A servomotor hangs below a bevel gearbox on a welding robot's arm, and this shaft links the two: 2 N m steady, 4 N m at peak, up to 5,500 rpm. Distances run down from the point where the gear axes cross. The mitre gear has a 14 mm keyed bore, its back at 33 mm, and pushes the shaft down with up to 61 N. A 6204 bearing (20 x 47 x 14) lies from 35 to 49, and an oil seal with a 25 mm lip bore from 50 to 57. Below the seal is a dry room 49 mm across. The motor's flange is at 118 mm, and its pilot stands up from there to 115.5; its 14 mm shaft, with a 5 mm key, reaches up to 88. A 1 mm shim on the shaft's end takes the thrust. A screwdriver reaches in from the side at 100 mm. Volume 400 a year.

One piece carries gear, bearing and seal and ends in a socket for the motor, so no separate coupling has to fit into the short neck. It is 98 mm long, turned from quenched and tempered 42CrMo4.

The diameters grow downward: 14 mm for the gear, 20 for the bearing, 25 for the seal and 28 for the socket. Gear, bearing and seal therefore all go on from the top, and gear and bearing each meet a shoulder.

At 5,500 rpm the seal's lip runs at π x 0.025 x 92 = 7.2 m/s. Its land is hardened, then ground together with the bearing seat.

The socket is bored 14 mm and its floor lies at 87 mm, which leaves the shim's nominal 1 mm above the motor's shaft. Lengths vary from piece to piece, so the shim is picked at assembly for 0.1 mm of end play at most. The gear's thrust goes through it into the motor. The wall is 7 mm, and 4.8 mm over the slotted keyway. That keyway ends at 90 mm in a blind bore, where the slotting tool would run into solid metal. So a 6 mm hole, 1 mm wider than the keyway, goes through the wall at 91 mm, in line with it and drilled before slotting, and the tool runs out there. It leaves 4 mm of metal to the set screw's thread. Keys carry the torque at both ends; an M4 set screw at 100 mm only keeps the motor's key in place.

The part in build123d (millimetres):

```python
"""A4 pinion shaft. The gear axes cross at z = 0, and z runs down toward the motor, so UP here points down on the robot."""

import math
from collections import namedtuple
from build123d import *

UP = (0, 0, 1)
REAR = (1, 0, 0)
ORIGIN = (0, 0, 0)
CUT = Mode.SUBTRACT
PITCH = {3: 0.5, 4: 0.7, 5: 0.8, 6: 1, 8: 1.25, 10: 1.5, 12: 1.75, 14: 1.5, 16: 1.5}  # M14 and M16 are fine threads
CLEAR = {3: 3.4, 4: 4.5, 5: 5.5, 6: 6.6, 8: 9, 10: 11, 12: 13.5}  # ISO 273, medium
Key = namedtuple("Key", "width sunk proud")  # DIN 6885, by the shaft's diameter; 60 and 88 are for hollow shafts, which take smaller keys
KEYS = {8: Key(2, 1.2, 0.8), 9: Key(3, 1.8, 1.2), 10: Key(3, 1.8, 1.2), 12: Key(4, 2.5, 1.5), 14: Key(5, 3, 2), 24: Key(8, 4, 3), 32: Key(10, 5, 3), 60: Key(4, 2.5, 1.5), 88: Key(5, 3, 2)}
KEY_LENGTH, KEY_ROOM = {8: 10, 12: 16, 14: 12, 60: 10}, 0.2
LEAD_IN = 0.5
DRILL_POINT, TWIST_DRILL_POINT, SUNK_HEAD = 140, 118, 2.24  # an ISO 10642 head is 2.24 diameters across


def plane(at, up, spin=0):
    """A work plane at a point, turned by spin about its normal."""
    across = Vector(0, 1, 0) if abs(up[0]) == 1 else Vector(1, 0, 0) - Vector(up) * up[0]
    return Plane(at, across.rotate(Axis(ORIGIN, up), spin), up)


def along(at, way, distance):
    return tuple(Vector(at) + Vector(way) * distance)


def rectangle(u0, u1, v0, v1, r=0):
    """Outlines are lists of corners (u, v, radius), anticlockwise."""
    return [(u0, v0, r), (u1, v0, r), (u1, v1, r), (u0, v1, r)]


Cut = namedtuple("Cut", "kind name shape at depth above islands twist", defaults=(0, 0, (), False))
Motor = namedtuple("Motor", "size corner length flange pilot pilot_l pcd screw shaft shaft_l plug sockets seal", defaults=(None,))
A4_MOTOR = Motor(72, 9, 178, 9, 60, 2.5, 75, 5, 14, 30, 23, ((13, -94, UP), (-13, -162, UP)))  # flange IEC 60072 FF75
Bearing = namedtuple("Bearing", "bore d width")
B6204 = Bearing(20, 47, 14)
Mitre = namedtuple("Mitre", "module teeth face bore hub back screw screw_l")
A4_MITRE = Mitre(1.5, 26, 6, 14, 35, 33, 4, 5)
SHIM = (8, 14, 1)
NECK_LENGTH = 118
NECK_BEARING = A4_MITRE.back + 2
NECK_SEAL = (25, B6204.d, 7)
SOCKET_D, PINION_SHAFT_SCREW, SOCKET_KEYWAY_FROM = 28, 100, 90
RUN_OUT_D, RUN_OUT_AT = 6, SOCKET_KEYWAY_FROM + 1  # the keyway ends in this hole, which is drilled first, so that the slotting tool can run out
SOCKET_FLOOR = NECK_LENGTH - A4_MOTOR.shaft_l - SHIM[2]
Turned = namedtuple("Turned", "start outside inside", defaults=((),))
SLIP, TIGHT = 0.03, 0.009  # off the shaft for a pilot; on it for a bearing seat
PINION_SHAFT = Turned(17, [(A4_MITRE.bore - SLIP, A4_MITRE.back), (B6204.bore + TIGHT, NECK_BEARING + B6204.width), (NECK_SEAL[0], 78), (SOCKET_D, 115)], [(0, SOCKET_FLOOR), (A4_MOTOR.shaft, 115)])


def key_top(d):
    return d / 2 + KEYS[d].proud


def key_at(d, z):
    return d / 2 - KEYS[d].sunk, 0, z


def keyseats(spots):
    return [Cut("mill", "keyseat", rectangle(-KEYS[d].width / 2, KEYS[d].width / 2, -KEY_LENGTH[d] / 2, KEY_LENGTH[d] / 2, KEYS[d].width / 2 - 0.1), [key_at(d, z)], 0, KEYS[d].sunk) for d, z in spots]


PINION_SHAFT_KEY = (14, 26)
PINION_SHAFT_CUTS = {REAR: [*keyseats([PINION_SHAFT_KEY]), Cut("tap", "set screw", 4, [(SOCKET_D / 2, 0, PINION_SHAFT_SCREW)], 8),
                            Cut("drill", "keyway run-out", RUN_OUT_D, [(SOCKET_D / 2, 0, RUN_OUT_AT)], 8, 1)]}


def sketch(shape, on=Plane.XY):
    """A circle of that diameter, or an outline with its corners rounded."""
    if not isinstance(shape, list):
        return Face(Wire.make_circle(shape / 2, on))
    points, corners = [on.from_local_coords(c[:2]) for c in shape], []
    for before, here, after, corner in zip(points[-1:] + points, points, points[1:] + points, shape):
        if len(corner) < 3 or not corner[2]:
            corners.append([here])
            continue
        a, b = (before - here).normalized(), (after - here).normalized()
        half = math.radians(a.get_angle(b)) / 2
        leg, bulge = corner[2] / math.tan(half), corner[2] / math.sin(half) - corner[2]
        corners.append([here + a * leg, here + (a + b).normalized() * bulge, here + b * leg])
    edges = []
    for corner, following in zip(corners, corners[1:] + corners):
        edges += [Edge.make_three_point_arc(*corner)] if len(corner) == 3 else []
        edges.append(Edge.make_line(corner[-1], following[0]))
    return Face(Wire(edges))


def view(at, way):
    """The plane in which outlines square to that way are drawn: (x, y), (x, z) or (y, z)."""
    upright = [p for p in (Plane.XY, Plane.XZ, Plane.YZ) if abs(p.z_dir.dot(Vector(way))) > 0.999]
    return Plane(at, upright[0].x_dir, upright[0].z_dir) if upright else plane(at, way)


def pad(shape, at, way, length, mode=Mode.ADD):
    extrude(sketch(shape, view(at, way)), length, dir=way, mode=mode)


def spun(profile, at=ORIGIN, way=UP, mode=Mode.ADD):
    """A revolve of corners (radius, height) about an axis."""
    frame = plane(at, way)
    revolve(sketch(profile, Plane(at, frame.x_dir, -frame.y_dir)), Axis(at, way), mode=mode)


def key_strip(d, z0, z1, mode=Mode.ADD):
    """The key that a bought shaft comes with; as a cut, the keyway of a hub."""
    pad(rectangle(d / 2 - KEYS[d].sunk, key_top(d) + KEY_ROOM * (mode == CUT), -KEYS[d].width / 2, KEYS[d].width / 2), (0, 0, z0), UP, z1 - z0, mode)


def tap_drill(size):
    return round(size - PITCH[size] + 0.01, 1)


def hole_profile(cut):
    r, top, low = cut.shape / 2, cut.above, -cut.depth
    point = 1 / math.tan(math.radians((TWIST_DRILL_POINT if cut.twist else DRILL_POINT) / 2))
    if cut.kind == "seat":
        return [(0, 0), (0, low), (r, low), (r, -LEAD_IN), (r + LEAD_IN, 0)]
    if cut.kind == "sink":
        clear = CLEAR[cut.shape] / 2
        return [(0, 0), (0, low), (clear, low), (clear, clear - SUNK_HEAD * r), (SUNK_HEAD * r, 0)]
    if cut.kind in ("tap", "ream"):
        core, end = (tap_drill(cut.shape) / 2, low - 3 * PITCH[cut.shape]) if cut.kind == "tap" else (r - 0.1, low if cut.twist else low - 1)
        return list(dict.fromkeys([(0, top), (0, end - core * point), (core, end), (core, low), (r, low), (r, top)]))
    return [(0, top), (0, low - r * point * (cut.kind == "drill")), (r, low), (r, top)]


def removed(cut, up):
    """What one machined feature takes away."""
    first = cut.at[0]
    with BuildPart() as chips:
        if cut.kind in ("mill", "slot"):
            floor = along(first, up, -cut.depth)
            pad(cut.shape, floor, up, cut.depth + cut.above + 0.1)
            for d, centre in cut.islands:
                pad(d, along(centre, up, (Vector(floor) - Vector(centre)).dot(Vector(up))), up, cut.depth + cut.above + 1, CUT)
        else:
            spun(hole_profile(cut), first, up)
    return [Pos(Vector(at) - Vector(first)) * chips.part for at in cut.at]


def machined(cuts):
    for up, features in cuts.items():
        add([chips for cut in features for chips in removed(cut, up)], mode=CUT)


def contour(start, steps, outside, edge=LEAD_IN):
    """The corners (radius, z) of a stepped shaft or bore, with a chamfer on each outer corner."""
    points, sign = [], 1 if outside else -1
    for k, (d, end) in enumerate(steps):
        begin = steps[k - 1][1] if k else start
        first, last = (min(edge, max(sign * (d - steps[j][0]) / 4, 0)) if 0 <= j < len(steps) else edge for j in (k - 1, k + 1))
        first, last = (c if c > 0.2 and d else 0 for c in (first, last))
        first, last = (min(c, (end - begin) / 4) for c in (first, last))
        begin += LEAD_IN * (k and abs(d - steps[k - 1][0]) < 0.1)  # one fit runs into the next on a short cone
        points += [(d / 2 - sign * first, begin), (d / 2, begin + first)] if first else [(d / 2, begin)]
        points += [(d / 2, end - last), (d / 2 - sign * last, end)] if last else [(d / 2, end)]
    return points


def turned(piece):
    end = piece.outside[-1][1]
    spun(contour(piece.start, piece.outside, True) + contour(piece.start, piece.inside or [(0, end)], False)[::-1])


with BuildPart() as shaft:
    turned(PINION_SHAFT)
    key_strip(A4_MOTOR.shaft, SOCKET_KEYWAY_FROM, NECK_LENGTH, CUT)
    machined(PINION_SHAFT_CUTS)

result = shaft.part
```
